Design the pinion that brings the motor's torque into the gearbox. It is fixed in the front of a steel hub with a 12 mm bore, 13 mm deep. Take the hub's front face as zero, with minus toward the gears.

Three planets of 36 teeth, module 0.7, 20°, stand at −10.4 to −1.4, on a 21 mm radius inside a ring of 96 teeth. A carrier's face turns at −11. The hub's ball bearing sits on its outside from 4 to 11, and its seat must stay round there.

Peak torque is 4.7 Nm, losses included, at 3,000 rpm, or 7.6 Nm if the drive's limit fails. Oil lies in front of the hub and the motor coupling behind it, so no oil may creep through the bore. The pinion never comes out again. One per unit, 400 a year.

With planets of 36 in a ring of 96, the sun has 24 teeth. They are 10.6 mm long, so they cover the planets' full 9 mm and end 0.4 mm short of the carrier. The piece is 16MnCr5, turned and hobbed, with case-hardened teeth.

Behind the teeth is a 12 mm long shank. It is thinner than the 15 mm tooth root, so the hob runs out over it, and the step between them rests on the hub's face.

The shank is 12.012 mm, only 0.012 mm tight. A heavier press would drive the torque but swell the bearing's seat. So the light fit only centres the sun, and a straight knurl on the shank's first 3 mm, ahead of the bearing, does the driving.

The remaining shank is ground smooth and goes in with oil-proof retaining compound, which closes the bore against oil.

The part in CadQuery (millimetres):

```python
"""Input sun. The ridges of its straight knurl are left out.

z = 0 is the front of its teeth and Z runs toward the hub, whose front face is at z = 10.6.
A station is a distance behind the gearbox's output face; the hub's front face is at 92.
"""

from math import acos, cos, degrees, pi, radians, sin, tan
import cadquery as cq

LEAD = 0.5                      # lead-in chamfer
EDGE = 0.3                      # broken edge
MODULE, PRESSURE_ANGLE = 0.7, 20
SUN_TEETH = 24
THINNING = 0.012
SUN_D = MODULE * (SUN_TEETH + 2)
INPUT_GEARS_AT = 81.6
WASHER_T = 1
END_PLAY = 0.1
RECESS = 0.5
CHEEK = WASHER_T - RECESS + END_PLAY                    # from a planet's face to the carrier
FIRST_END = INPUT_GEARS_AT - CHEEK
INPUT_HUB_AT = 92
SHANK_D = 12
SHANK_END = 104
SHANK_PRESS = 0.012
INPUT_SUN_AT = FIRST_END + 0.4


def polar(radius, angle):
    return radius * cos(radians(angle)), radius * sin(radians(angle))


def half_tooth(teeth, radius, thinning):
    """Half the angle of an outer involute tooth at a radius."""
    pitch_r, alpha = MODULE * teeth / 2, radians(PRESSURE_ANGLE)
    roll = acos(min(pitch_r * cos(alpha) / radius, 1))
    return degrees((pi * MODULE / 2 - thinning) / 2 / pitch_r + tan(alpha) - alpha - tan(roll) + roll)


def tooth_gaps(teeth, inner_d, outer_d, length, thinning=THINNING):
    """All the gaps of a gear between two diameters; one lies on +X."""
    def flank(radius, side):
        return polar(radius, side * (180 / teeth - half_tooth(teeth, radius, thinning)))

    low, high = inner_d / 2, outer_d / 2
    base = MODULE * teeth / 2 * cos(radians(PRESSURE_ANGLE))
    middle = base + 0.4 * (high - base)
    gap = (
        cq.Workplane("XY")
        .moveTo(*flank(low, 1))
        .lineTo(*flank(base, 1))
        .threePointArc(flank(middle, 1), flank(high, 1))
        .threePointArc((high, 0), flank(high, -1))
        .threePointArc(flank(middle, -1), flank(base, -1))
        .lineTo(*flank(low, -1))
        .threePointArc((low, 0), flank(low, 1))
        .close()
        .extrude(length)
        .val()
    )
    return cq.Workplane("XY").polarArray(0, 0, 360, teeth).eachpoint(lambda loc: gap.moved(loc))


def outer_gaps(teeth, length):
    return tooth_gaps(teeth, MODULE * (teeth - 2.5), MODULE * (teeth + 2.2), length)


sun = (
    cq.Workplane("XY")
    .circle(SUN_D / 2)
    .extrude(INPUT_HUB_AT - INPUT_SUN_AT)
    .edges("%CIRCLE")
    .chamfer(EDGE)
    .faces(">Z")
    .workplane()
    .circle((SHANK_D + SHANK_PRESS) / 2)
    .extrude(SHANK_END - INPUT_HUB_AT)
    .faces(">Z")
    .edges()
    .chamfer(LEAD)
    .cut(outer_gaps(SUN_TEETH, INPUT_HUB_AT - INPUT_SUN_AT))
)

result = sun
```
